Six of these run on a toy rover's wheels, two of them driven. Datum: the inboard end of the rim.

- The axle is 25 mm above the floor.
- The rim's drum is 36 mm in diameter. At 11 mm it steps up to a 37 mm bead, then tapers to 35.4 mm at 15.6 mm. From there to 17.6 mm its face is 32 mm across.
- On the step at 15.6 mm stand six lugs, evenly spaced, each 3 mm wide, 1.2 mm high and reaching 1.2 mm out from the face.
- The front wheels swing 20° close to the frame, so nothing may reach inboard of the datum.
- A wheel carries up to 2.3 N. One held fast under power takes 0.187 N m.
- It must grip hard indoor floors, and stay on the rim without glue.
- 600,000 a year.

A solid ring between a 36 mm rim and a 50 mm tread would be heavy and slow to cool. I make an open shell instead: a tread band up to 3.2 mm thick, an outer wall, and a sleeve on the rim, with twelve ribs between sleeve and band to keep the tread round. It is 19 mm wide.

The sleeve is 0.15 mm under the drum's radius, so it sits stretched, and its lip snaps behind the bead. Stretch alone might slip under power, so pockets take the rim's six lugs. A held wheel puts 0.187 N m / 16.6 mm = 11 N on them, under 2 N each.

TPE grips the floor and moulds like a plastic. It is soft enough to strip off the core over the lip's undercut, which saves collapsing tooling. The steel between sleeve and band must draw back first, though, or the lip has no room to spread. Twelve grooves, 1.4 mm deep, break up the tread.

CAD program (CadQuery, mm):

```python
"""Tyre. An open shell: tread band, outer wall and a sleeve that is stretched over the rim."""

import cadquery as cq

GAP = 0.1  # play at the rim's lugs and behind its bead
TYRE_R, TYRE_EDGES, TYRE_CROWN, TYRE_BAND = 25, (0, 19), 8, 3.4
TREAD_BLOCKS, GROOVE_W, GROOVE_DEPTH, SIPE_W, SIPE_DEPTH, SIPE_ANGLE = 12, 2.2, 1.4, 0.7, 0.5, 5
RIM_R = 18
RIM_FACE_R = 16
RIM_W = 17.6
RIM_STEP = 15.6
SPOKES = 6
TYRE_STRETCH, TYRE_KEY, RIM_BEAD, RIM_BEAD_Z = 0.15, (1.2, 3, 1.2), 0.5, 11


def turned(points):
    """A body of revolution about z through points (r, z)."""
    return cq.Workplane("XZ").polyline(points).close().revolve(360, (0, 0, 0), (0, 1, 0))


def tyre_keys(play=0.0):
    """Lugs on the rim's step that take the tyre round"""
    long, wide, high = TYRE_KEY
    return (
        cq.Workplane("XY", origin=(0, 0, RIM_STEP - 0.2))
        .polarArray(RIM_FACE_R, 0, 360, SPOKES)
        .rect(2 * (long + play), wide + play)
        .extrude(high + 0.2 + play)
    )


(inner, outer), band, seat = TYRE_EDGES, TYRE_R - TYRE_BAND, RIM_R - TYRE_STRETCH
tread = [(TYRE_R - 1.2, inner), (TYRE_R - 0.6, inner + 0.5), (TYRE_R - 0.2, inner + 2.3), (TYRE_R, TYRE_CROWN),
         (TYRE_R - 0.2, outer - 3), (TYRE_R - 0.6, outer - 1.2), (TYRE_R - 1.2, outer - 0.7)]
wall = [(21.4, outer - 0.7), (21, outer), (19.8, outer), (19.4, outer - 0.6), (18.2, outer - 0.4), (RIM_FACE_R + 0.05, RIM_W - 0.2),
        (RIM_FACE_R + 0.05, RIM_STEP)]
sleeve = [(seat - 0.3, RIM_STEP), (seat + RIM_BEAD, RIM_BEAD_Z - GAP), (seat, RIM_BEAD_Z - GAP),
          (seat, RIM_BEAD_Z - 1.6),  # its lip snaps behind the bead
          (RIM_R + 0.4, RIM_BEAD_Z - 2.4), (RIM_R + 1.6, RIM_BEAD_Z - 2.4), (RIM_R + 1.8, RIM_STEP - 1)]
tyre = turned([*tread, *wall, *sleeve, (band, RIM_STEP - 1), (band + 0.6, inner)])

# ribs between sleeve and band
ribs = (
    cq.Workplane("XY", origin=(0, 0, RIM_BEAD_Z - 1.5))
    .polarArray((RIM_R + 2 + band) / 2, 180 / TREAD_BLOCKS, 360, TREAD_BLOCKS)
    .rect(3, 1.4)
    .extrude(RIM_STEP - RIM_BEAD_Z + 1, taper=-1)
)
tyre = tyre.union(ribs).cut(tyre_keys(GAP))

floor = TYRE_R - GROOVE_DEPTH
groove = (
    cq.Workplane("XZ")
    .polyline([(floor - 0.2, inner - 1), (TYRE_R + 1, inner - 1), (TYRE_R + 1, outer), (21.6, outer), (22, outer - 2.4),
               (floor - 0.3, outer - 5), (floor, TYRE_CROWN)])
    .close()
    .extrude(GROOVE_W / 2, both=True)
)
for i in range(TREAD_BLOCKS):
    tyre = tyre.cut(groove.rotate((0, 0, 0), (0, 0, 1), i * 360 / TREAD_BLOCKS))

sipe = (
    cq.Workplane("XY", origin=(0, 0, inner))
    .polyline([(-SIPE_DEPTH, 0), (SIPE_DEPTH, -SIPE_W), (SIPE_DEPTH, SIPE_W)])
    .close()
    .extrude(outer - inner)
    .val()
)
for angle in (-SIPE_ANGLE, SIPE_ANGLE):
    sipes = (
        cq.Workplane("XY")
        .polarArray(TYRE_R, 180 / TREAD_BLOCKS + angle, 360, TREAD_BLOCKS)
        .eachpoint(lambda loc: sipe.moved(loc), True)
    )
    tyre = tyre.cut(sipes)

result = tyre
```
